- Joins three bristle bundles to the hub of a robot's side brush, and lets them yield at walls.
- Datum: brush axis at floor level, z up.
- Hub: hard PA6, about 13 in diameter, z 7 to 18.8. Six lugs project 2.3, each 4 wide, at z 10.5–11.9.
- Bundles: three at 120°, flat, 4.6 × 1.6 at the root. They must sweep the floor out to radius 80.
- Robot's belly: z 11, with a round opening of radius 12 over the hub.
- The bumper's outer edge passes 29 from the axis; along a wall nothing stiff may stand beyond it.
- Turns at about 180 rpm; drive torque 0.03 N·m running, 0.15 peak.
- Hair tugs at single arms; dust and grit.
- 100,000 yearly.

The arms must be soft where they pass the bumper, yet hold hub and bristles firmly. I mould them as one piece over both, in a TPE of about 65 Shore A that bonds to PA6. The six lugs lock the ring against turning should the bond fail.

The ring has a radius of 11 mm, leaving 1 mm in the belly's opening. From it three sleeves, 6.6 × 3.6 mm, run out to radius 37. They grip the bundles' roots and stand 8 mm beyond the bumper, so they fold back at a wall. I estimate about 0.05 N·m for that, a third of the drive's peak; it is to be tested.

Each sleeve dips by 6°. It passes about 0.6 mm under the belly's edge and brings the bristles down toward the floor. The mould parts along the sleeves' middle, and their faces taper by 8° from there.

The model, in build123d:

```python
"""Brush arms. Soft sleeves, moulded over hub and tufts. They reach beyond the bumper, and fold back along a wall."""

from functools import cache
from build123d import *

DRAFT = 0.75
BRUSH_ARMS = 3
BRUSH_HUB_R, BRUSH_HUB_Z, BRUSH_HUB_TOP = 11, 7, 14.8
SLEEVE_R, SLEEVE, SLEEVE_Z, SLEEVE_DIP = 37, (6.6, 3.6), 6, 6
TUFT_R, TUFT_WIDE, TUFT_ROOT = 80, 13, (4.6, 1.6, 10)
HUB_COLLAR, HUB_COLLAR_Z = (9.75, 12.8), 18.8  # the hard hub's bore and outside diameter, and the height of its top
HUB_LUGS, HUB_LUG, HUB_LUG_Z = 6, (2.3, 4, 1.4), 10.5  # lugs of the hard hub, which lie in the ring of the soft arms
CUT = Mode.SUBTRACT


def rect(x0, x1, y0, y1, grow=0):
    return [(x0 - grow, y0 - grow), (x1 + grow, y0 - grow), (x1 + grow, y1 + grow), (x0 - grow, y1 + grow)]


def centred(wide, long, at=(0, 0), grow=0):
    return rect(at[0] - wide / 2, at[0] + wide / 2, at[1] - long / 2, at[1] + long / 2, grow)


def outline(corners, radius=0):
    """A polygon with round corners; a corner's third number is its own radius."""
    with BuildSketch() as sketch:
        Polygon(*[corner[:2] for corner in corners], align=None)
        for x, y, *own in corners:
            if size := own[0] if own else radius:
                fillet(sketch.vertices().sort_by_distance((x, y, 0))[0], size)
    return sketch.face()


def slab(shape, z0, z1, radius=0, draft=DRAFT, mode=Mode.ADD, on=Plane.XY, edge=0):
    """Extrudes an outline from z0 to z1; it narrows toward z1 by the draft, and its edge there may be rounded."""
    face = shape if isinstance(shape, Face) else outline(shape, radius)
    solid = extrude(face, abs(z1 - z0), dir=(0, 0, 1), taper=draft, mode=Mode.PRIVATE)
    if edge:
        solid = solid.fillet(edge, solid.faces().sort_by(Axis.Z)[-1].edges())
    add(on.location * Pos(0, 0, z0) * (solid if z1 > z0 else solid.mirror(Plane.XY)), mode=mode)


def turned(profile, *spots, start=0, arc=360, mode=Mode.ADD, on=Plane.XY):
    """Revolves a profile of (radius, z) about an upright axis at each spot, or at the origin."""
    solid = revolve(Plane.XZ * outline(profile), Axis.Z, arc, mode=Mode.PRIVATE)
    add([on.location * Pos(*spot[:2]) * Rot(0, 0, start) * solid for spot in spots or [(0, 0)]], mode=mode)


def sleeve_plane(turn):
    """The middle plane of an arm: its origin is the sleeve's end, x points outward and down."""
    return Plane(Rot(0, 0, turn) * Pos(SLEEVE_R, 0, SLEEVE_Z) * Rot(0, SLEEVE_DIP, 0))


BRUSH_TURNS = [360 * k / BRUSH_ARMS for k in range(BRUSH_ARMS)]
HUB_WIDEST = BRUSH_HUB_Z + 1.7


def hub_block(mode=Mode.ADD):
    """The brush's hub before it is hollowed."""
    outside, (reach, wide, thick) = HUB_COLLAR[1] / 2, HUB_LUG
    turned([(0, BRUSH_HUB_Z), (outside, BRUSH_HUB_Z), (outside + 0.15, HUB_LUG_Z), (outside, HUB_COLLAR_Z), (0, HUB_COLLAR_Z)], mode=mode)
    for k in range(HUB_LUGS):
        slab(centred(2 * reach, wide, (outside, 0)), HUB_LUG_Z, HUB_LUG_Z + thick, mode=mode, on=Plane.XY.rotated((0, 0, 360 * k / HUB_LUGS)))


def arms_block():
    """The ring and its three sleeves, without the room of hub and tufts."""
    turned([(0, BRUSH_HUB_Z), (HUB_COLLAR[1] / 2, BRUSH_HUB_Z), (BRUSH_HUB_R, HUB_WIDEST), (BRUSH_HUB_R - 0.2, BRUSH_HUB_TOP), (0, BRUSH_HUB_TOP)])
    for turn in BRUSH_TURNS:
        for way in (1, -1):
            slab(rect(BRUSH_HUB_R - 4 - SLEEVE_R, 0, -SLEEVE[0] / 2, SLEEVE[0] / 2), 0, way * SLEEVE[1] / 2, draft=8, on=sleeve_plane(turn))


@cache
def make_tuft():
    """A bundle of nylon bristles, as it lies on the floor; drawn on the brush's axis."""
    wide, thick, root = TUFT_ROOT
    strands, free = 7, SLEEVE_R + 3
    rows = [(free, wide, SLEEVE_Z - 0.3, thick), (48, 5, 3.9, 1.7), (57, 6.6, 2, 1.6), (68, 9.6, 0.9, 1.3), (TUFT_R, TUFT_WIDE, 0.7, 1.1)]
    with BuildPart() as tuft:
        slab(rect(-root, 3.4, -wide / 2, wide / 2), -thick / 2, thick / 2, draft=0, on=sleeve_plane(0))
        loft([Plane.YZ.offset(x) * outline(centred(w - 0.1, t - 0.1, (0, z))) for x, w, z, t in rows])
        for k in range(1, strands):
            y = TUFT_WIDE * (k / strands - 0.5)
            slab([(51, y * 0.41), (TUFT_R + 1, y - 0.3), (TUFT_R + 1, y + 0.3)], -1, SLEEVE_Z, draft=0, mode=CUT)
    return tuft.part


with BuildPart() as arms:
    arms_block()
    hub_block(CUT)
    add([Rot(0, 0, turn) * make_tuft() for turn in BRUSH_TURNS], mode=CUT)

result = arms.part
```
